Three of these posts, with a fourth of another kind, hold up the roof of an indoor robot in plain view, which makes 1,500 a year. Each stands upright on a flange, on a face 3 mm above the deck, and meets the roof's underside at 129 mm; the flange's 1 mm deep seat will be bored to suit, and its screw heads leave a circle of 19.5 mm free. On the axis an M6 screw enters 13 mm from below and another 11.5 mm from above, and the post must bear 300 N downward or 50 N sideways at the roof.

A plain round bar does all of this. I take 15 mm bright bar in 303 stainless, cut it to 129 − 3 = 126 mm, chamfer and tap both ends, and polish it; it needs no coating to stay presentable.

Strength would allow a thinner bar. Pushed with 50 N at the roof, the post bends by at most 6.5 N m at its foot, where the threaded hole weakens it: about 20 MPa. The 15 mm diameter instead leaves 4.5 mm of wall round the M6 thread and a broad, square face to stand on, and it still clears the flange's screw heads by 2.25 mm.

Both threads are 16 mm deep in 19 mm holes, so neither screw reaches the bottom before it clamps. Both ends are alike, and the post can't be fitted upside down.

CAD program (OpenSCAD, mm):

```openscad
// Upper post. Its lower end lies at z = 0, which is 3 mm above the deck.

$fn = 96;

DECK_TOP = 180;
ROOF_TOP = 317;
ROOF_T = 8;
ROOF_Z = ROOF_TOP - ROOF_T;
PITCH = 1;  // M6
UPPER_POST_D = 15;
POST_THREAD = 16;
POST_DRILL = 19;
POST_SEAT = 1;
FLANGE_T = 4;
EDGE = 0.5;  // chamfer of turned pieces
UPPER_POST_L = ROOF_Z - DECK_TOP - FLANGE_T + POST_SEAT;
eps = 0.01;

// Upright cylinder with chamfered ends.
module bar(d, length) {
    hull() {
        cylinder(d = d - 2 * EDGE, h = length);
        translate([0, 0, EDGE])
            cylinder(d = d, h = length - 2 * EDGE);
    }
}

// Blind tapped hole that goes up from its mouth at z = 0.
module tapped(d, thread, drill) {
    translate([0, 0, -eps]) {
        cylinder(d = d, h = thread + eps);
        cylinder(d = d - PITCH, h = drill + eps);
    }
}

difference() {
    bar(UPPER_POST_D, UPPER_POST_L);
    tapped(6, POST_THREAD, POST_DRILL);
    translate([0, 0, UPPER_POST_L])
        mirror([0, 0, 1])
            tapped(6, POST_THREAD, POST_DRILL);
}
```
